We need 600 a year of a part that closes an oil-filled cast-iron housing and holds the outer ball bearing of a 65 mm shaft. Take z = 0 at the housing's end face, positive outward.

The housing bore is 120 mm, opened to 125.4 mm for the last 1.5 mm, where a 2 mm O-ring sits. Six M6 threads, 13 mm deep, lie on a 137 mm circle. The bearing is 65 × 100 × 18 and occupies z = −27 to −9, with a 0.5 mm shim of 80 × 100 mm behind it on half of the housings. On the others that room stays empty, so the shaft can float. A 65 × 75 × 8 lip seal must keep the oil in.

An encoder or sensor bracket is fixed to the outside by up to four M5 screws on a 100 mm circle, turned 45° from one of the M6 threads. A sheet wall around the part has a 154 mm opening. The bearing brings 2.5 kN radially and, where it is shimmed, 2 kN of outward preload.

Bearing, seal and housing must share one centre line, so the spigot and both seats are turned in one chucking. C45 expands much like the bearing and the iron around it. It is blackened against rust.

The spigot is 119.98 mm across and 27 mm long, and leaves a 10 mm wall around the bearing. The seat is 100.02 mm, so the outer ring can slide as the shims set the preload. It runs 0.5 mm past the bearing for the shim or the float. A short 90 mm relief then keeps the turning inner ring clear. The seal goes in from the bearing side against a shoulder, and a 67 mm throat leaves 1 mm around the shaft.

The flange is 150 × 10 mm, closes the O-ring's groove and passes through the wall's opening. Six M6 screws hold far more than the 2 kN preload. The M5 holes are blind and end 4.5 mm short of the bearing seat, so no oil can follow them.

The model, in CadQuery:

```python
"""Bearing cap. Here z = 0 lies 115 mm inside the housing's end face; positive is outward."""

import cadquery as cq

LENGTH = 115
BEARING_D = 100
BEARING_W = 18
RELIEF_D = 90
SEAL_D, SEAL_W, THROAT, CHAMBER = 75, 8, 67, 120
TILT_REAR = 88
FIT = 0.02
BEARING_SEAT = BEARING_D + FIT
SHIM = 0.5                                               # room behind the bearing; its shim is picked at assembly for 2 kN of preload
CAP_D = 150
CAP_T = 10
PITCH = {5: 0.8}
CLEAR = {6: 6.6}

CHAMFER = 0.5
TOP = LENGTH + CAP_T
BACK = TILT_REAR + BEARING_W

# The (r, z) corners of the cap's half section
outside = [
    (CHAMBER / 2 - FIT / 2 - CHAMFER, TILT_REAR),
    (CHAMBER / 2 - FIT / 2, TILT_REAR + CHAMFER),
    (CHAMBER / 2 - FIT / 2, LENGTH),
    (CAP_D / 2, LENGTH),
    (CAP_D / 2, TOP - CHAMFER),
    (CAP_D / 2 - CHAMFER, TOP),
]
inside = [
    (BEARING_SEAT / 2, TILT_REAR),
    (BEARING_SEAT / 2, BACK + SHIM),
    (RELIEF_D / 2, BACK + SHIM),
    (RELIEF_D / 2, BACK + 1),
    (SEAL_D / 2, BACK + 1),
    (SEAL_D / 2, BACK + 1 + SEAL_W),
    (THROAT / 2, BACK + 1 + SEAL_W),
    (THROAT / 2, TOP),
]

cap = (
    cq.Workplane("XZ")
    .polyline(outside + inside[::-1])
    .close()
    .revolve(360, (0, 0), (0, 1))
)

# Clearance holes for the M6 screws that hold the cap
cap = (
    cap.faces(">Z")
    .workplane(origin=(0, 0, 0))
    .polarArray(137 / 2, 0, 360, 6)
    .hole(CLEAR[6], CAP_T)
)

# M5 taps for the encoder or sensor bracket: core drill 14 deep, thread 11.5 deep
result = (
    cap.faces(">Z")
    .workplane(origin=(0, 0, 0))
    .polarArray(100 / 2, 45, 360, 4)
    .cboreHole(5 - PITCH[5], 5, 11.5, 14)
)
```
